The encoder plug of a servo motor needs a body for its four contacts, which also closes the plug from below. Zero is the face where plug meets socket, z up into the plug, x toward the motor's rear.

Below the face is the socket's pocket: round, 7.0 across, with a flat at x = 2.6, and 6 deep. Pins of 1 mm stand in it at (1, 1.45), (1, -1.45), (-1.35, 1.2) and (-1.35, -1.2), with tips at -2. The bought sleeves for them are 1.7 across and 8.2 long, with a waist and a 1.6 solder cup. Their mouths belong at -4.4, each within a 0.1 zone.

The hood has a recess 1.0 deep: a 12.1 circle with a channel 9.2 wide reaching 9.15 out at 138 degrees. The body is glued in there. An O-ring in the socket, 9 x 1.2, needs a flat face to seal on. Signals are 5 V; expect 100 C. 60,000 a year.

Four sleeves in a 7 mm pocket leave only 0.66 between neighbours, too little for walls round sleeves that snap in. So PBT-GF30 is moulded round them, and their waists lock them.

The nose is 6.7 across with a flat at 2.45, which gives 0.15 of play and one way in. It ends 0.1 above the pocket's floor. The sleeves lie 1.5 back from its tip, behind funnels that narrow from 1.6 to 1.4 and lead each pin in. By the time a pin reaches its sleeve, the nose is 3.5 deep in the pocket and already aligned. The thinnest wall beside a sleeve is about 0.56, at the flat. At the tip, the 0.4 lead-in leaves a rim of only 0.2 between the flat and the two funnels next to it. Both need watching in the first mouldings.

A lid 1 thick fills the hood's recess and gives the O-ring its flat face. Its edge lies outside the O-ring, so the glue must run all the way round to keep water out of the hood. Above it the plastic stops at 2.2, which leaves the solder cups open.

The model, in CadQuery:

```python
"""Signal insert. Its flange is the lid of the hood, and bears on the O-ring."""

import cadquery as cq

LEAD_IN = 0.4
PIN_D = 1
CUP_L = 1.6
SLEEVE_L, SLEEVE_DEPTH, SLEEVE_RECESS, FUNNEL_DS = 8.2, 4.2, 1.5, (1.6, 1.4)
SHELL_D = 1.7
NOSE_GAP = 0.1
SIGNAL_ANGLE = 138
SIGNAL_SINK = 6
SIGNAL_NOSE_D = 6.7
SIGNAL_FLAT = 2.45
SIGNAL_CONTACTS = {"A": (1, 1.45), "+5V": (1, -1.45), "B": (-1.35, 1.2), "GND": (-1.35, -1.2)}
SIGNAL_ROOM, LID_D, LID_T, LID_LAP = (7.9, 8.5, 8.1), 12, 1, 0.6  # room: width, reach, height

SIGNAL_FLOOR = -SIGNAL_SINK
SIGNAL_SLEEVE_Z = SIGNAL_FLOOR + NOSE_GAP + SLEEVE_RECESS


def sleeve_blank():
    """A sleeve's outside, with the funnel in front of it; a waist keeps it in the plastic."""
    low, high = SLEEVE_DEPTH + 0.6, SLEEVE_L - CUP_L - 0.8
    corners = [
        (0, -SLEEVE_RECESS),
        (FUNNEL_DS[0], -SLEEVE_RECESS),
        (FUNNEL_DS[1], 0),
        (SHELL_D, 0),
        (SHELL_D, low),
        (PIN_D, low),
        (PIN_D, high),
        (SHELL_D, high),
        (SHELL_D, SLEEVE_L),
        (0, SLEEVE_L),
    ]
    return (
        cq.Workplane("XZ")
        .polyline([(d / 2, z) for d, z in corners])
        .close()
        .revolve(360, (0, 0), (0, 1))
    )


def signal_nose_outline():
    """Round, with a flat that keys it."""
    return (
        cq.Sketch()
        .circle(SIGNAL_NOSE_D / 2)
        .push([(SIGNAL_FLAT + SIGNAL_NOSE_D / 2, 0)])
        .rect(SIGNAL_NOSE_D, SIGNAL_NOSE_D, mode="s")
        .reset()
        .vertices()
        .fillet(1)
    )


def contact_insert(nose, head, contacts, sleeve_z):
    """The nose has a lead-in, and a funnel in front of each sleeve."""
    sleeve = sleeve_blank()
    body = nose.faces("<Z").edges().chamfer(LEAD_IN).union(head)
    for x, y in contacts.values():
        body = body.cut(sleeve.translate((x, y, sleeve_z)))
    return body


width, reach, _ = SIGNAL_ROOM
lid = (
    cq.Workplane("XY")
    .circle(LID_D / 2)
    .extrude(LID_T)
    .union(
        cq.Workplane("XY").box(
            reach + LID_LAP, width + 2 * LID_LAP, LID_T, centered=(False, True, False)
        )
    )
    .edges("|Z")
    .fillet(0.5)
    .rotate((0, 0, 0), (0, 0, 1), SIGNAL_ANGLE)
    .union(
        cq.Workplane(
            obj=cq.Solid.makeCone(
                SIGNAL_NOSE_D / 2, SIGNAL_NOSE_D / 2 - 0.05, SIGNAL_SLEEVE_Z + SLEEVE_L - CUP_L
            )
        )
    )
)

nose = (
    cq.Workplane("XY")
    .placeSketch(signal_nose_outline())
    .extrude(SIGNAL_FLOOR + NOSE_GAP, taper=0.5)
)

result = contact_insert(nose, lid, SIGNAL_CONTACTS, SIGNAL_SLEEVE_Z)
```
